- Two of these hold the walls of a robot's drive unit apart, and set them to each other so that three axles run true in bearings in both walls.
- The walls' facing sides are 60 mm apart.
- Each wall is 8 mm thick. At each post it has a bore 10 mm across and 2.3 mm deep in its facing side, its edge chamfered by 0.3 mm, and behind this a countersunk hole for an M5 x 16 screw.
- The unit is screwed together from both outsides, and must come apart again for repair.
- Clean, dry space beside toothed belts; no motion.
- 16 a year.

The post has to fix two things: the distance between the walls and their position across it. Shoulders do the first and pilots the second.

I turn it from 12 mm 6061 bar, 64 mm long overall. At each end a pilot of 9.97 mm, 2 mm long, enters the wall's 10 mm bore. The bore is 2.3 mm deep, so the pilot never touches its floor, and the shoulders alone set the 60 mm. They are 1 mm wide all round, and the bore's chamfer takes 0.3 mm of that.

Both ends have an M5 thread 12 mm deep. The screw's tip reaches 10 mm into the post: 16 mm of screw, less the 6 mm of wall outside the pilot. That is twice its diameter, enough for aluminium that is opened for repairs.

Both ends are alike, so the post can't be fitted the wrong way round. Using the bar at its own diameter leaves only the ends to turn.

The model, in CadQuery:

```python
"""Wall post."""

import cadquery as cq

SLIP = 0.03
WALL_T = 8
OUTER_OUT, INNER_OUT = 143, 67  # the module's two faces
ROOM_IN, ROOM_OUT = INNER_OUT + WALL_T, OUTER_OUT - WALL_T
POST_D, PILOT_D, PILOT_L, POST_TAP = 12, 10, 2, 12
THREAD_PITCH = {2.5: 0.45, 3: 0.5, 4: 0.7, 5: 0.8, 6: 1}


def tap_drill_depth(size, depth):
    return depth + 3 * THREAD_PITCH[size]


def drill_blind(part, face, size, depth):
    """Cuts a blind tapped hole into the middle of an end face."""
    return (
        part.faces(face)
        .workplane(origin=(0, 0, 0))
        .cboreHole(size - THREAD_PITCH[size], size, depth, tap_drill_depth(size, depth))
    )


ROOM_W = ROOM_OUT - ROOM_IN
POST_L = ROOM_W + 2 * PILOT_L

pilot = (PILOT_D - SLIP) / 2
post = (
    cq.Workplane("XZ")
    .polyline([
        (0, 0),
        (pilot - 0.3, 0),
        (pilot, 0.3),
        (pilot, PILOT_L),
        (POST_D / 2, PILOT_L),
        (POST_D / 2, POST_L - PILOT_L),
        (pilot, POST_L - PILOT_L),
        (pilot, POST_L - 0.3),
        (pilot - 0.3, POST_L),
        (0, POST_L),
    ])
    .close()
    .revolve(360, (0, 0, 0), (0, 1, 0))
)
post = drill_blind(post, ">Z", 5, POST_TAP)
post = drill_blind(post, "<Z", 5, POST_TAP)

result = post
```
